Behind a solenoid's rear plate, this part holds the rear ball bushing and stops the armature when its spring throws it back. Datum: the plate's seating face; distances are rearward.

- Plate: register 36 mm across, 2 deep; four M2.5 threads on a 41.4 mm circle.
- Armature: 31 mm outside. Its tail ends at 20.5 at rest and has a 16 mm hollow whose floor is at 6.5. It slides 20.3 forward and may overrun 0.8.
- Bushing: 6 x 12 x 19 mm, from 10 to 29, with a 1 mm snap ring in front; 50 N sideways.
- Rod: 6 mm across, runs through the bushing and reaches back to 47.3 at rest.
- Rubber pad: 14.4 mm bore, 27 outside, 3 thick, behind the tail; it passes on 1 kN.
- Cover: 49.4 mm bore over an O-ring of 1.5 mm cord, 46 inside, centred at 3.5.
- It must not draw flux from the armature.
- 1,200 a year.

The bushing has to sit partly inside the armature's hollow tail, while the stop lies behind it. A bell does both: it passes round the tail, and a boss on its floor reaches forward into the hollow.

Aluminium is non-magnetic, so it takes no flux at the 0.7 mm gap round the tail. Pilot, seating face and bushing seat are turned in one chucking, so the bushing is true to the plate. The room round the boss is then milled.

The boss is 15 mm across, 0.5 clear of the hollow, and ends 1.4 short of its floor, more than the 0.8 overrun. A shoulder stops the bushing at the rear and a groove takes the ring in front.

The floor is 3 mm thick and the bell's wall 1.6, or 1.4 next to the rim. Under 1 kN the wall sees about 7 MPa there and the four screws 74 MPa. The rim is 6 mm thick, with the O-ring's groove, 47 mm across at its floor, in its edge.

CAD program (CadQuery, mm):

```python
"""Bearing carrier. A bell over the armature's tail, with the rear bushing in a boss on its floor.

The origin is in the pilot's front face, 1.8 in front of the plate's seating face; rearward is -Z.
A name that ends in _AT is a depth behind the solenoid's mounting face, which lies 65 in front of the seating face.
"""

import cadquery as cq

STROKE = 20.3
BREAK, LEAD_IN = 0.3, 0.5           # chamfers on free edges, and where pieces go together
ROD_PASSAGE = 8
ARMATURE_L = 48.5
POLE_FLOOR_AT = 13.7
STOP_T = 3
NOSE_AT = POLE_FLOOR_AT + STOP_T + STROKE
TAIL_AT = NOSE_AT + ARMATURE_L
BUSHING_D, BUSHING_L, REAR_BUSHING_AT = 12, 19, 75
SNAP_GROOVE_D = 12.4
SNAP_GROOVE_W = 1.1
RECESS_AT = 65
REGISTER_D = 36
CARRIER_CIRCLE = 41.4
SCREW_ANGLE = 45
SCREWS = 4
SCREW_HOLE = 2.9
PILOT_D, PILOT_L, RIM_D, RIM_T = REGISTER_D - 0.03, 1.8, 49.1, 6
BELL_D, BELL_MOUTH, BELL_BORE, BELL_FLOOR = 35.6, 32.8, 32.4, 3
BOSS_D, BOSS_AT, STEM_D, STEM_AT = 15, 72.9, 16, 96         # 1.4 clear of the armature
PAD_T = 3
CARRIER_AT, BELL_AT = RECESS_AT - PILOT_L, TAIL_AT + PAD_T
O_SEAT_D = 47
O_GROOVE_W = 2
O_GROOVE_AT = 67.5


def turned(*corners):
    """A round piece, from (diameter, depth) corners."""
    points = [(d / 2, -depth) for d, depth in corners]
    return cq.Workplane("XZ").polyline(points).close().revolve(360, (0, 0), (0, 1))


def band(inner, outer, depth, length):
    """A plain ring, groove or bore."""
    return turned((inner, depth), (outer, depth), (outer, depth + length), (inner, depth + length))


def rims(part, *corners):
    """The circular edges at (diameter, depth) corners."""
    return part.edges("%CIRCLE").filter(
        lambda e: any(abs(2 * e.radius() - d) < 1e-3 and abs(e.Center().z + depth) < 1e-3 for d, depth in corners))


boss, bushing, floor, end = (depth - CARRIER_AT for depth in (BOSS_AT, REAR_BUSHING_AT, BELL_AT, STEM_AT))
rim, back, seat = PILOT_L + RIM_T, floor + BELL_FLOOR, bushing + BUSHING_L

carrier = turned((BELL_MOUTH, 0), (PILOT_D, 0), (PILOT_D, PILOT_L), (RIM_D, PILOT_L), (RIM_D, rim), (BELL_D, rim), (BELL_D, back),
                 (STEM_D, back), (STEM_D, end), (ROD_PASSAGE, end), (ROD_PASSAGE, seat), (BUSHING_D, seat), (BUSHING_D, boss),
                 (BELL_MOUTH, boss))
carrier = carrier.cut(band(BOSS_D, BELL_BORE, boss, floor - boss))
carrier = rims(carrier, (RIM_D, rim), (BELL_D, back), (STEM_D, end)).chamfer(LEAD_IN)
carrier = rims(carrier, (PILOT_D, 0), (BELL_MOUTH, 0), (RIM_D, PILOT_L), (BUSHING_D, boss), (BOSS_D, boss)).chamfer(BREAK)
carrier = carrier.cut(band(0, SNAP_GROOVE_D, bushing - SNAP_GROOVE_W, SNAP_GROOVE_W))
carrier = carrier.cut(band(O_SEAT_D, RIM_D, O_GROOVE_AT - CARRIER_AT, O_GROOVE_W))

screw_holes = (
    cq.Workplane("XY")
    .polarArray(CARRIER_CIRCLE / 2, SCREW_ANGLE, 360, SCREWS)
    .circle(SCREW_HOLE / 2)
    .extrude(-end)
)

result = carrier.cut(screw_holes)
```
